A residual current device must trip on 30 mA of leakage with no supply but the leakage itself. Design the magnetic core of its sensor.

Live and neutral each pass once through the core. They are insulated rods of 5.8 mm diameter, parallel to the core's axis and 4.2 mm to either side of it. A sense winding of 1,200 turns goes round the core and adds 1 mm on every face.

With its winding on, the sensor must stay within 15 mm of the axis, where a relay's corner stands, and within 20.3 mm of height.

At 30 mA, 50 Hz, the winding has to put 1.4 microjoules into a store in 0.2 s. Half-wave leakage currents must be sensed too. The rods carry up to 80 A, in a closed case, with the room at -5 to 35 °C.

Production takes 100,000 cores a year.

With so little energy to work on, the core needs very high permeability, and for half waves it must not stay magnetised. Nanocrystalline ribbon with a flat loop does both. It is wound into a ring, annealed, and coated with resin to hold its turns.

The bore is 17 mm. The winding reduces it to 15 mm, and the rods reach 7.1 mm from the axis, which leaves 0.4 mm. The outside is 27 mm, so the wound sensor has a radius of 14.5 mm. A height of 18 mm becomes 20 mm with the winding.

The section is 5 x 18 = 90 mm², of which about 72 mm² is iron. At a permeability of 120,000, 30 mA gives some 0.065 T, and 314 x 72 mm² x 0.065 T = 1.5 mV a turn. That makes 1.5 mV x 30 mA = 45 microvolt-amperes. The full voltage comes only without load and the full current only in a short circuit, so a matched resistive load draws at most half, some 22 microwatts, against the 1.4 / 0.2 = 7 microwatts that the store needs. The rest covers losses; tripping time is still to be tested.

The part in FreeCAD (millimetres):

```python
"""Ring core."""

import FreeCAD as App
import Part
from FreeCAD import Vector

RING = (17, 27, 18)

base = Vector(0, 0, -RING[2] / 2)
outer = Part.makeCylinder(RING[1] / 2, RING[2], base)
bore = Part.makeCylinder(RING[0] / 2, RING[2], base)

result = outer.cut(bore)
Part.show(result)
```
